Keeps a small camshaft in its bearings under a record player's chassis. 50,000 a year. Datum: on the shaft's axis, below the rod that the cam lifts; x along the shaft, z up.

- Shaft: 5 mm, lying in two slots open below, at x = -15.5 and 13.8. The chassis's ribs and bosses end at z = -2.52, and this part lies against them.
- Bosses for 2.2 mm screws at the same x, y = -7. Screw heads are 1.8 mm high.
- The shaft carries a hub 6.6 mm across from x = 14.9 on, which turns.
- A circuit board lies below, its face at z = -5.5.
- Load: about 4 N downward at one bearing when the hand lever is forced.
- Hidden, dry.

Height decides the thickness. Between the bosses and the circuit board there are 5.5 - 2.52 = 2.98 mm, and the screw heads take 1.8. That leaves 1.18 mm for the plate. Galvanised sheet of 0.76 mm keeps 0.42 mm free under the heads. A moulded strap that thin would be limp.

It is a flat blank with 2 mm corners, pierced and blanked in one stroke of a compound die. The zinc is already on the sheet, so no plating follows.

One plate of 35.3 x 15 mm closes both slots, and its two 2.4 mm holes sit beside the bearings, 7 mm from the axis. It clears the shaft by 0.02 mm, so the cam can't drop out.

The hub reaches 0.78 mm below the plate's upper face. One corner is therefore cut away from x = 14.5, and the hub turns in that notch.

The model, in FreeCAD:

```python
"""Cue retainer. z = 0 is the plate's lower face, 3.28 below the shaft's axis; x and y count from the brief's datum."""

import FreeCAD as App
import Part
from FreeCAD import Vector

SMALL_CLEAR = 2.4
PIVOT = (89.5, 78)
CUE_R = 12
CUE_X = 107.5
CUE_BEARINGS = (74, 103.3)
RETAINER_T = 0.76
CUE_Y = PIVOT[1] - CUE_R
RETAINER_SCREWS, RETAINER_NOTCH = [(x, CUE_Y - 7) for x in CUE_BEARINGS], (CUE_X - PIVOT[0] - 3.5, -3.5)

retainer = Part.makeBox(
    CUE_BEARINGS[1] - CUE_BEARINGS[0] + 6,
    15,
    RETAINER_T,
    Vector(CUE_BEARINGS[0] - 3 - PIVOT[0], -3.5 - 15 / 2, 0),
)
upright = [e for e in retainer.Edges if abs(e.tangentAt(e.FirstParameter).z) > 0.9]
retainer = retainer.makeFillet(2, upright)

# room for the cam's hub
notch = Part.makeBox(10, 10, RETAINER_T, Vector(*RETAINER_NOTCH, 0))

screws = [
    Part.makeCylinder(SMALL_CLEAR / 2, RETAINER_T, Vector(x - PIVOT[0], y - CUE_Y, 0))
    for x, y in RETAINER_SCREWS
]

result = retainer.cut([notch] + screws)
Part.show(result)
```
